Two ears hang a 1U panel in a 19-inch rack; you are designing the ear. Use the panel's centre plane for x, the rack post's front face for y (back is positive), and mid-height for z.

The housing's flat side is at x 211. Two M4 studs stand 8 mm out of it at y 25 and 75, z 0. The post begins at x 225, and its M6 holes are at x 232.55, z ±15.875. Overall the panel is 482.6 mm wide and 43.6 mm high, with its faceplate ending at x 210.

The shut panel weighs 34 N and carries 20 N of cassettes, all well behind the post. Each ear takes half the weight and a moment of 3.5 N·m about the x axis. Indoor use, 8,000 pieces a year.

An angle of DC01 joins the two faces: a flange on the post's front and a tongue along the housing. The moment twists the flange. As a plain strip in torsion, 3 x 3500 / (43.6 x 2²) gives 60 MPa at 2 mm thickness. At 1.5 mm it would be 107 MPa, above the 81 MPa shear yield of the softest DC01, so 2 mm it is.

The tongue is 30 mm high and runs back to y 85, past the second stud, with 4.5 mm holes. The rack slots are 11 x 7 mm, which gives an M6 screw 2.5 mm of sideways play each way for posts that are out of place.

The shape is symmetrical about mid-height. Turned over, the same ear fits the left side, so one progressive die makes all 8,000. Outer corners are R3.

The part in CadQuery (millimetres):

```python
"""Rack ear. The right ear, with x = 0 on the housing's flat side (x 211 of the panel); turned over, it is the left one."""

import cadquery as cq

RACK_W, HEIGHT, RACK_HOLES_X, RACK_HOLES_Z = 482.6, 43.6, 465.1, 31.75
MID = HEIGHT / 2
EAR_T = 2.0
M4_CLEAR = 4.5
COVER_X = 211
EAR_Y, EAR_R, EAR_SLOT_L, EAR_SLOT_W, EAR_STEP = -2, 3, 11, 7, 9.5
TONGUE_H, TONGUE_END, STEP_R, EAR_STUD_YS = 30, 85, 2, (25, 75)

EAR_END = RACK_W / 2 - COVER_X
BEND_R = 2 * EAR_T  # outside of the bend

ear = (
    cq.Workplane("XY")
    .moveTo(0, TONGUE_END)
    .lineTo(0, EAR_Y + BEND_R)
    .tangentArcPoint((BEND_R, EAR_Y), relative=False)
    .lineTo(EAR_END, EAR_Y)
    .lineTo(EAR_END, EAR_Y + EAR_T)
    .lineTo(BEND_R, EAR_Y + EAR_T)
    .tangentArcPoint((EAR_T, EAR_Y + BEND_R), relative=False)
    .lineTo(EAR_T, TONGUE_END)
    .close()
    .extrude(MID, both=True)
)

steps = (
    cq.Workplane("YZ", origin=(0, EAR_STEP + TONGUE_END / 2, 0))
    .rarray(1, TONGUE_H + HEIGHT, 1, 2)
    .rect(TONGUE_END, HEIGHT)
    .extrude(EAR_T)
    .edges("|X")
    .fillet(STEP_R)
)
stud_holes = (
    cq.Workplane("YZ")
    .pushPoints([(y, 0) for y in EAR_STUD_YS])
    .circle(M4_CLEAR / 2)
    .extrude(EAR_T)
)
ear = ear.cut(steps).cut(stud_holes)
ear = ear.edges("(|Y and >X) or (|X and >Y)").fillet(EAR_R)

rack_slots = (
    cq.Workplane("XZ", origin=(RACK_HOLES_X / 2 - COVER_X, EAR_Y, 0))
    .rarray(1, RACK_HOLES_Z, 1, 2)
    .slot2D(EAR_SLOT_L, EAR_SLOT_W)
    .extrude(-EAR_T)
)

result = ear.cut(rack_slots)
```
